A slowly turning cam steers a pool cleaner by moving a sprung slide. This part runs between the two.

The cam is of acetal, 8 mm wide, and turns at 0.5 rpm. Its lands have a radius of 40 mm. Its notches are 6.4 mm deep, and the shortest has a floor only 3.5 mm long, with a steep drop on one side and a long ramp on the other. The slide holds a 4 mm steel pin across a fork 13.8 mm wide, with the pin's centre 45 mm from the cam's axis when on a land.

Needs:
- follow the cam into every notch;
- carry 70 N, which is the springs' 39 N plus the push of the wheel gears at stall;
- run under chlorinated water without grease;
- 30,000 a year, put in by hand.

With the pin 45 mm from the cam's axis and the land at 40, the radius has to be 5 mm. That also suits the notches: a 16 mm roller would hang between the sides of the shortest one, well above its floor.

It is a plain acetal sleeve, moulded in one shot. The bore is 4.25 mm, so it turns freely on the 4 mm pin. At 13.4 mm long it leaves 0.2 mm on each side in the fork and overhangs the 8 mm cam at both ends. Over that length, 70 N presses on the pin with 70 / (4 × 13.4) = 1.3 MPa, which is little for acetal at a few turns a minute.

The mould parts at mid-length, so the outside falls by 0.07 mm toward each end. The gate sits on an end face, clear of the running surface.

The model, in CadQuery:

```python
"""Cam roller."""

import cadquery as cq

PLAY = 0.25  # on the diameter of moulded running fits
LEAD = 0.5  # lead-in chamfers
CAM_ROLLER_R = 5
CAM_PIN_D = 4
SLIDE_X = 9.7


FORK_X = SLIDE_X - 2.8


def make_cam_roller():
    half, bore_r = FORK_X - 0.2, (CAM_PIN_D + PLAY) / 2
    one_end = [(bore_r, half - 0.3), (bore_r + 0.3, half), (CAM_ROLLER_R - 0.6, half), (CAM_ROLLER_R - 0.07, half - LEAD)]
    return (
        cq.Workplane("XZ")
        .polyline([*one_end, (CAM_ROLLER_R, 0), *[(r, -z) for r, z in reversed(one_end)]])
        .close()
        .revolve(360, (0, 0, 0), (0, 1, 0))
    )


result = make_cam_roller()
```
